A fingertip must be able to test-trip a breaker from the front with this button, which springs back and stays in place when the cover above it is off; 100,000 a year, at up to 40 °C. It works through a 3.2 mm hole in a moulded bridge, 12.5 mm wide and 2.5 mm thick, on which stands a return spring of 3.4 mm bore, 4.2 mm outside diameter, 9.5 mm free length and 0.9 N/mm. Measured from the bridge's top, the trip bar's finger lies 2.5 mm down, releases after 1.6 mm and may move 2.9 mm; the cover's underside is 9.5 mm up and its face 15.5 mm, with an opening of 4.5 x 14.5 mm, long side along the bridge's width, centred 5.9 mm from the hole's axis toward the line end.

Travel decides the heights. The 3 mm stem ends 0.1 mm above the trip bar's finger, and two stop legs land on the bridge after 2.8 mm. The finger therefore moves 2.7 mm, past its release at 1.6 mm and short of its limit at 2.9 mm.

At rest the spring holds the flange against the cover's underside. It is then 7.5 mm long, so at release it pushes back with (2 + 1.7) x 0.9 = 3.3 N. The face stands only 0.2 mm proud, so a flat object laid on the cover cannot trip the breaker.

Two snap legs grip under the bridge and keep the button captive without the cover. They are up to 1.2 mm thick and bend 0.7 mm over 10.4 mm: 1.5 x 1.2 x 0.7 / 10.4² = 1.2% strain, which polycarbonate takes. The button is injection moulded, and slots through its flange let the mould reach down to the barbs without a slide.

CAD program (build123d, mm):

```python
"""Test button. The bridge's top is at z = 74.5 and its hole's axis at x = 23, y = 0; the line end is at -x."""

from build123d import *

V = Vector  # a point of the side view, (x, z)
PLAN = Plane.XY
END = Plane.YZ
BOTH = (-1, 1)
DRAFT = 0.5
HEIGHT = 86
BLOCK_X = 27
BRIDGE_Z = 74.5
LID_WALL = 2
ARCH_Z = 90
BUTTON_X = (15.1, 19.1)
BUTTON_Y = 7
STEM_X = 23
BUTTON_STROKE = 2.8
BRIDGE_Y = 6
BAR = V(41.7, 72)


def outline(*corners):
    """A face from corners: a point, (x, y), (x, y, radius) or (point, radius)."""
    corners = [(c.X, c.Y) if isinstance(c, V) else (c[0].X, c[0].Y, c[1]) if isinstance(c[0], V) else c for c in corners]
    with BuildSketch() as face:
        Polygon(*[c[:2] for c in corners], align=None)
        for x, y, radius in (c for c in corners if len(c) == 3 and c[2]):
            fillet(face.vertices().sort_by_distance((x, y, 0))[0], radius)
    return face.sketch


def rect(x0, x1, y0, y1, radius=0):
    return outline((x0, y0, radius), (x1, y0, radius), (x1, y1, radius), (x0, y1, radius))


def band(x0, x1, y, width, radius=0):
    return rect(x0, x1, y - width / 2, y + width / 2, radius)


def discs(d, *centres):
    with BuildSketch() as face:
        with Locations(*centres or [(0, 0)]):
            Circle(d / 2)
    return face.sketch


def prism(sketch, start, end, plane=PLAN, draft=DRAFT):
    """The sketch drawn out along the plane's normal; it narrows from start to end."""
    solids = [Solid.extrude(face, (0, 0, abs(end - start))) for face in sketch.faces()]
    if draft:
        solids = [s.draft(s.faces().sort_by(Axis.Z)[1:-1], PLAN, draft) for s in solids]
    return [plane.offset(start) * (s if end > start else s.mirror(PLAN)) for s in solids]


def pad(*sizes, mode=Mode.ADD, **options):
    add(prism(*sizes, **options), mode=mode)


def pocket(*sizes, **options):
    pad(*sizes, mode=Mode.SUBTRACT, **options)


def button_slots():
    """What the cavity forms between the button's flange and its snap legs, down to the barbs."""
    slots = [rect(STEM_X - 1.7, BLOCK_X, s * (BRIDGE_Y - 1.3), s * (BRIDGE_Y + 0.55)) for s in BOTH]
    return [solid for face in slots for solid in prism(face, HEIGHT - LID_WALL, BAR.Y - 0.4)]


roof, out = HEIGHT - LID_WALL, BRIDGE_Y + 1.7
leg = [(out, roof - LID_WALL), (out - 0.2, BAR.Y - 2.6), (BRIDGE_Y + 0.7, BAR.Y - 2.6), (BRIDGE_Y - 0.45, BAR.Y - 0.4), (BRIDGE_Y, roof - LID_WALL)]
with BuildPart() as button:
    pad(band(*BUTTON_X, 0, 2 * BUTTON_Y, 0.4), roof - LID_WALL, ARCH_Z + 0.2)
    pad(band(BUTTON_X[1] - 1, STEM_X + 2.3, 0, 2 * out), roof - LID_WALL, roof)  # flange
    pocket(band(BUTTON_X[0] + 1.3, BUTTON_X[1] - 1.3, 0, 2 * BUTTON_Y - 3), roof - LID_WALL, ARCH_Z - 2)
    pad(discs(3, (STEM_X, 0)), roof - LID_WALL, BAR.Y + 0.1)  # stem
    for s in BOTH:  # stop legs, and snap legs that keep the button captive on the bridge
        pad(band(STEM_X - 1.5, STEM_X + 1.5, s * 3.6, 1.4), roof - LID_WALL, BRIDGE_Z + BUTTON_STROKE)
        pad(outline(*[(s * y, z) for y, z in leg]), STEM_X - 1.5, STEM_X + 1.5, END, 0)
    add(button_slots(), mode=Mode.SUBTRACT)

result = button.part
```
